- Cover for a drone's battery; 120 a year, in spray.
- Datum: middle of the floor's top face, y to the rear. The floor is 218 x 304 mm, with M3 holes at (0, -147), (±104, -140) and (±104, 126).
- Battery, 9 kg: 180 mm wide, y -135 to 143.5, z 10 to 120. It slides in from the rear, must not lift by more than 3 mm, and needs air.
- A flat door closes the rear at y = 147, with M4 screws at (±108, z 5.2) and (0, z 147).
- Two beams cross the floor at y = ±65, 10 mm wide and 8 high; just outside x = ±105.5 they rise to 14.
- Legs at y = ±65 lean inward going up: axis at x = ±154 at z 23, and ±92 at z 177. Their top 46 mm are 28 mm thick.
- Two leads, 3 mm and thinner, come down outside at x 102, y 35. They pass the 1.5 mm floor in a notch, from x 94.7 to its edge and y 27.7 to 42.3, and one of them has a plug 10 mm thick. A rubber grip, 11.4 mm square and 4 mm thick, is then pressed into the cover's foot round them.
- Battery rails are screwed to the sides from outside at y = ±65 and 139, z 18. Their stops lie 0.4 mm ahead of the battery's foot.
- Ceiling: z 171.

It is one open box of PP with 1.5 mm walls. PP stands detergent, and a moulding brings ribs, bosses and openings along. It pulls straight up with 1° of draft; slides form the side openings and the door's face.

The body is 210 mm wide and 155 mm high at the rear. Above z 103 each side has a waist that deepens toward the roof, because the legs lean in there.

Two long ribs under the roof end 2 mm above the battery, with a ramp at the mouth so that the battery slides under them. Two more ribs end 0.8 mm ahead of the battery's upper part. The rails' stops meet the battery first, and these ribs catch it if it tips forward.

A groove 11 mm wide in one side takes the leads, so they stay out of the battery's way. Eight slots, 5 mm wide, let air through, and notches at the foot straddle the beams.

A 2 mm flange stiffens the foot. The floor screws stand on low bosses, in channels that leave room for the driver. Threaded inserts at the rear take the door's M4 screws, since it is opened often.

The part in CadQuery (millimetres):

```python
"""Box cover. The floor's top face lies at z = 395."""

import math
import cadquery as cq

CLEAR = {2: 2.4, 3: 3.4, 4: 4.5, 5: 5.5, 6: 6.6, 8: 8.4}
TAPPING_CLEAR = 3.3
SHELL, DRAFT, RIB_DRAFT = 1.5, 1, 0.6  # wall of the covers; draft of mouldings
PLATE_T = 1.5
SPRAY_HOLE = (114, 35)
LEG_Y = 65
FLOOR_Z, FLOOR_W, FLOOR_L = 395, 218, 304  # top of the floor
BOX_W, BOX_L, BOX_TOP, BOX_HUMP, BOX_HUMP_Y = 210, 294, 525, 550, -100
BOX_SCREWS, BOX_BOSS_H, BOX_FLANGE = [(0, -147), (104, -140), (-104, -140), (104, 126), (-104, 126)], 3, 2
BEAM_T = 10
BEAM_H = 8
RAIL_H = 10
RAIL_SCREWS_Y, RAIL_SCREW_Z = (-LEG_Y, LEG_Y, 139), 413
BATTERY_Y = (-135, 143.5)
BATTERY_H = 110
DOOR_SCREWS = [(108, 400.2), (0, 542), (-108, 400.2)]
DOOR_INSERT = (4, 6)
BATTERY_PLAY = 1
DUCT_X, DUCT_W = 96.5, 11  # the two leads lie in a groove outside the box
MID_VENT_Y = 20  # the two vents between the legs lie clear of that groove's wall


def mirrored(half):
    """An outline from its half on +x."""
    return [*half, *((-x, y) for x, y in reversed(half) if x)]


def rounded(width, length, r=0):
    """A rectangle with rounded corners."""
    outline = cq.Sketch().rect(width, length)
    return outline.vertices().fillet(r) if r else outline


def block(x, y, z, r=0, draft=0):
    """A box between pairs of coordinates (one number: that wide, centred), with its upright edges rounded. It narrows upwards by the draft."""
    (x0, x1), (y0, y1), (z0, z1) = (sorted(v) if isinstance(v, tuple) else (-v / 2, v / 2) for v in (x, y, z))
    width, length, height = x1 - x0, y1 - y0, z1 - z0
    base = cq.Workplane("XY", origin=((x0 + x1) / 2, (y0 + y1) / 2, z0))
    outline = rounded(width, length, r)
    if draft < 0:  # widens, with its sharp corners kept sharp
        grow = height * math.tan(math.radians(-draft))
        top = rounded(width + 2 * grow, length + 2 * grow, r + grow if r else 0)
        return base.placeSketch(outline, top.moved(cq.Location(cq.Vector(0, 0, height)))).loft()
    return base.placeSketch(outline).extrude(height, taper=draft)


FLOOR_UNDER = FLOOR_Z - PLATE_T
DUCT_Y = (SPRAY_HOLE[1] - DUCT_W / 2, SPRAY_HOLE[1] + DUCT_W / 2)
GRIP_X = (DUCT_X, FLOOR_W / 2 - SHELL)


def duct(wall, start, end, draft=0):
    """The groove for the leads in the box's side, grown by a wall."""
    return block((DUCT_X - wall, FLOOR_W / 2 + 10), (DUCT_Y[0] - wall, DUCT_Y[1] + wall), (start, end), r=1 + wall, draft=draft)


def box_section(wall):
    half = BOX_W / 2 - wall
    return mirrored([(half + 1, FLOOR_Z - wall), (half + 1, BOX_TOP - wall / 2), (half - 11, BOX_HUMP - wall)])


def box_body(wall):
    """The box's cover as a solid, or the room in it."""
    front, rear, half, foot = -BOX_L / 2 + wall, BOX_L / 2 + wall, BOX_W / 2 - wall, FLOOR_Z - wall
    section = cq.Workplane("XZ", origin=(0, rear, 0)).polyline(box_section(wall)).close().extrude(rear - front)
    profile = (
        cq.Workplane("YZ", origin=(-half - 1, 0, 0))
        .polyline([(front - 1, foot), (rear, foot), (rear, BOX_HUMP), (BOX_HUMP_Y + 8 + wall, BOX_HUMP), (BOX_HUMP_Y + wall, BOX_TOP - wall),
                   (front + 11 - wall / 2, BOX_TOP - wall), (front - 1, BOX_TOP - 10 - wall / 2)])
        .close()
        .extrude(2 * half + 2)
    )
    box = block(2 * half, (front, rear + 20), (foot, BOX_HUMP), r=10 - wall, draft=DRAFT).intersect(section).intersect(profile)
    for s in (-1, 1):  # waist for the legs
        waist = (
            cq.Workplane("XY", origin=(s * (half + 5), 0, BOX_TOP - 31))
            .rect(10, 2 * (LEG_Y + 20 + wall))
            .workplane(offset=BOX_HUMP + 1 - (BOX_TOP - 31))
            .center(-s * 23 / 2, 0)
            .rect(10 + 23, 2 * (LEG_Y + 24 + wall))
            .loft(ruled=True)
        )
        box = box.cut(waist)
    for x, y in BOX_SCREWS:  # channels for the driver
        if x:
            channel = block((x - math.copysign(6 + wall, x), x + math.copysign(20, x)), (y - (6 + wall if y > 0 else 20), y + 6 + wall), (foot, BOX_HUMP), r=2.5 + wall, draft=-DRAFT)
        else:
            outline = mirrored([(14 + wall, y - 1), (9 + wall, y + 5 + wall)])
            grow = (BOX_HUMP - foot) * math.tan(math.radians(DRAFT))
            lower = cq.Workplane("XY", origin=(0, 0, foot)).polyline(outline).close()
            upper = cq.Workplane("XY", origin=(0, 0, BOX_HUMP)).polyline(outline).close().offset2D(grow, "intersection")
            channel = cq.Workplane(obj=cq.Solid.makeLoft([lower.val(), upper.val()], True))
        box = box.cut(channel)
    return box.cut(duct(wall, foot, BOX_HUMP, -DRAFT))


def beam_notches():
    notch = block(FLOOR_W + 2, BEAM_T + 1, (FLOOR_Z, FLOOR_Z + BEAM_H + 0.3), draft=DRAFT)
    return notch.translate((0, -LEG_Y, 0)).union(notch.translate((0, LEG_Y, 0)))


def box_openings(side, reach):
    """The vents and screw holes of one side wall, from inside it to a distance from the middle."""
    inside = BOX_W / 2 - 6
    depth = side * (reach - inside)
    openings = (
        cq.Workplane("YZ", origin=(side * inside, 0, 0))
        .pushPoints([(y, RAIL_SCREW_Z) for y in RAIL_SCREWS_Y])
        .circle(TAPPING_CLEAR / 2)
        .extrude(depth)
    )
    for y, (z0, z1) in ((-101, (475, 505)), (-101, (427, 450)), (-MID_VENT_Y, (440, 475)), (MID_VENT_Y, (440, 475))):
        vent = cq.Workplane("YZ", origin=(side * inside, y, (z0 + z1) / 2)).placeSketch(rounded(5, z1 - z0, 2)).extrude(depth)
        openings = openings.union(vent)
    return openings


BATTERY_TOP = FLOOR_Z + RAIL_H + BATTERY_H + 2 * BATTERY_PLAY


def box_ribs():
    """Ribs that hold the battery down and back, with ramps at the mouth, and the boss of the door's top screw"""
    rib = block(0.8, (-BOX_L / 2 + 2, BOX_L / 2 - 4), (BATTERY_TOP, BOX_HUMP), draft=-RIB_DRAFT)
    ramp = (
        cq.Workplane("YZ", origin=(-BOX_W / 2, 0, 0))
        .polyline([(BOX_L / 2 - 40, BATTERY_TOP), (BOX_L / 2, BATTERY_TOP), (BOX_L / 2, BATTERY_TOP + 14)])
        .close()
        .extrude(BOX_W)
    )
    ribs = rib.translate((-41, 0, 0)).union(rib.translate((41, 0, 0))).cut(ramp)
    for x in (-70, 70):
        ribs = ribs.union(block((x - 0.4, x + 0.4), (-BOX_L / 2, BATTERY_Y[0] - 0.8), (BATTERY_TOP - 36, BOX_TOP), draft=-RIB_DRAFT))
    ribs = ribs.union(block(8.6, (BOX_L / 2 - 9, BOX_L / 2 + 1), (DOOR_SCREWS[1][1] - 4.5, BOX_HUMP), draft=-DRAFT))
    ribs = ribs.intersect(block(BOX_W, (-BOX_L, BOX_L / 2), (FLOOR_Z, BOX_HUMP)))
    return ribs.intersect(box_body(SHELL / 2))


half = BOX_W / 2
cover = (
    box_body(0)
    .union(block(FLOOR_W, (-FLOOR_L / 2, BOX_L / 2), (FLOOR_Z, FLOOR_Z + BOX_FLANGE), r=9))
    .union(duct(SHELL, FLOOR_UNDER - 1, FLOOR_Z))  # lines the floor's notch
    .cut(block(GRIP_X, DUCT_Y, (FLOOR_UNDER - 1, FLOOR_Z + BOX_FLANGE), r=1))  # a lead's plug passes it, and the rubber grip then fills it
    .cut(block((FLOOR_W / 2, FLOOR_W), BOX_L, (FLOOR_UNDER - 1, FLOOR_Z)))
)
for s in (-1, 1):
    for y in (-112, -90, 96):
        cover = cover.union(block((s * (half - 6), s * (half + 1)), (y - 3.5, y + 3.5), (FLOOR_Z, BOX_TOP - 8), draft=DRAFT))
for x, y in BOX_SCREWS:
    if x:
        boss = block((x - math.copysign(7, x), x + math.copysign(4.5, x)), (y - 7, y + 7), (FLOOR_Z, FLOOR_Z + BOX_BOSS_H), r=3)
    else:
        boss = block(24, (y - 4, y + 6), (FLOOR_Z, FLOOR_Z + BOX_BOSS_H), draft=DRAFT)
    cover = cover.union(boss)
for x, z in DOOR_SCREWS[::2]:
    cover = cover.union(block((x - math.copysign(7, x), x + math.copysign(4.6, x)), (BOX_L / 2 - 9, BOX_L / 2 + 1), (FLOOR_Z, z + 4.5), draft=DRAFT))
cover = (
    cover.cut(block(2 * FLOOR_W, (BOX_L / 2, BOX_L), (FLOOR_Z, BOX_HUMP)))
    .cut(box_body(SHELL))
    .union(box_ribs())
)

screw_holes = cq.Workplane("XY", origin=(0, 0, FLOOR_Z)).pushPoints(BOX_SCREWS).circle(CLEAR[3] / 2).extrude(BOX_BOSS_H)
insert_holes = (
    cq.Workplane("XZ", origin=(0, BOX_L / 2, 0))
    .pushPoints(DOOR_SCREWS)
    .circle((DOOR_INSERT[0] + 1) / 2)
    .extrude(DOOR_INSERT[1] + 1)
)
cover = cover.cut(screw_holes).cut(insert_holes).cut(beam_notches())
for s in (-1, 1):
    cover = cover.cut(box_openings(s, FLOOR_W))

result = cover
```
